A worm gear motor of about 7 kg drives a press frame through a toothed belt. It needs a seat behind the top bar of an aluminium cage.

Datum: the middle of the motor's foot, on the plane of its feet.
- Foot: four M6 threads from below, 70 mm apart along the bar and 50 mm across it.
- Bar: a 40 mm slotted profile. Its rear face is 90 mm in front of the datum and its slot's axis 43 mm below. M8 slot nuts slide along it.
- The motor's shaft lies 50 mm above the feet, and its pulley has a pitch radius of 33 mm. The belt runs nearly level along the bar and pulls with up to 880 N, in its upper or its lower run as the motor turns.
- The belt has no tensioner, so the motor must be movable along the bar.

Forty are needed each year.

One bent plate does it: a level seat with a flange that hangs against the bar. It is laser-cut from 5 mm S235, bent once and zinc-plated.

The flange is 85 mm deep, so it covers the bar's whole face, and has two 9 mm holes 120 mm apart on the slot's axis. With those screws loose, the shelf slides along the slot and tensions the belt, so no separate adjuster is needed.

The belt's pull twists the seat more than the motor's weight bends it. It is worst when the upper run pulls, 50 + 33 = 83 mm above the feet: the torque is then 880 × 83 = 73 N m. On a seat 160 mm wide and 5 mm thick the shear stress is 3 × 73,000 / (160 × 5²) = 55 MPa. At 3 mm it would be 152 MPa, more than the 136 MPa at which S235 yields in shear, and the seat would twist nearly five times as far.

The seat runs 40 mm past the foot's middle, which leaves 15 mm behind the rear screws.

The part in FreeCAD (millimetres):

```python
"""Motor shelf, drawn upside down: the origin is the middle of the motor's foot, and z runs down from the seat's top."""

import math
import FreeCAD as App
import Part
from FreeCAD import Vector

RIGHT = Vector(1, 0, 0)
BACK = Vector(0, 1, 0)
UP = Vector(0, 0, 1)
SIDES = (-1, 1)
CLEAR = {3: 3.4, 4: 4.5, 5: 5.5, 6: 6.6, 8: 9, 10: 11, 12: 13.5, 16: 17.5}
PROFILE = 40
CARRIAGE_Y = 1380
CAGE_TOP = 1890
SHELF_HOLES = 120
PRESS_MOTOR_Y = 1470
PRESS_MOTOR_Z = 1963
WORM_BASE = 50
WORM_HOLES = (70, 50)


def square(across, along=None):
    """The corners of a hole pattern about the origin."""
    return [(sx * across / 2, sy * (along or across) / 2) for sx in SIDES for sy in SIDES]


def level(points, z):
    return [(x, y, z) for x, y in points]


def drill(shape, d, depth, points, way=UP):
    return shape.cut([Part.makeCylinder(d / 2, depth, Vector(*p), way) for p in points])


def tray(x0, x1, y0, y1, depth, t):
    """A sheet on z = 0 with a flange toward +z on its front edge. Outside sizes; the inside radius is t."""
    bend = Vector(x0, y0 + 2 * t, 2 * t)
    middle = Vector(0, -math.sqrt(0.5), -math.sqrt(0.5))
    outer = [bend - UP * (2 * t), bend + middle * (2 * t), bend - BACK * (2 * t)]
    inner = [bend - BACK * t, bend + middle * t, bend - UP * t]
    outline = Part.Wire([
        Part.makeLine(Vector(x0, y1, 0), outer[0]),
        Part.Arc(*outer).toShape(),
        Part.makeLine(outer[2], Vector(x0, y0, depth)),
        Part.makeLine(Vector(x0, y0, depth), Vector(x0, y0 + t, depth)),
        Part.makeLine(Vector(x0, y0 + t, depth), inner[0]),
        Part.Arc(*inner).toShape(),
        Part.makeLine(inner[2], Vector(x0, y1, t)),
        Part.makeLine(Vector(x0, y1, t), Vector(x0, y1, 0)),
    ])
    return Part.Face(outline).extrude(RIGHT * (x1 - x0))


SHELF_TOP = PRESS_MOTOR_Z - WORM_BASE

reach = PRESS_MOTOR_Y - CARRIAGE_Y
p = tray(-80, 80, -reach, 40, 85, 5)
p = drill(p, CLEAR[6], 5, level(square(*WORM_HOLES), 0))
p = drill(p, CLEAR[8], 5, [(s * SHELF_HOLES / 2, -reach, SHELF_TOP - CAGE_TOP + PROFILE / 2) for s in SIDES], BACK)

result = p
Part.show(result)
```
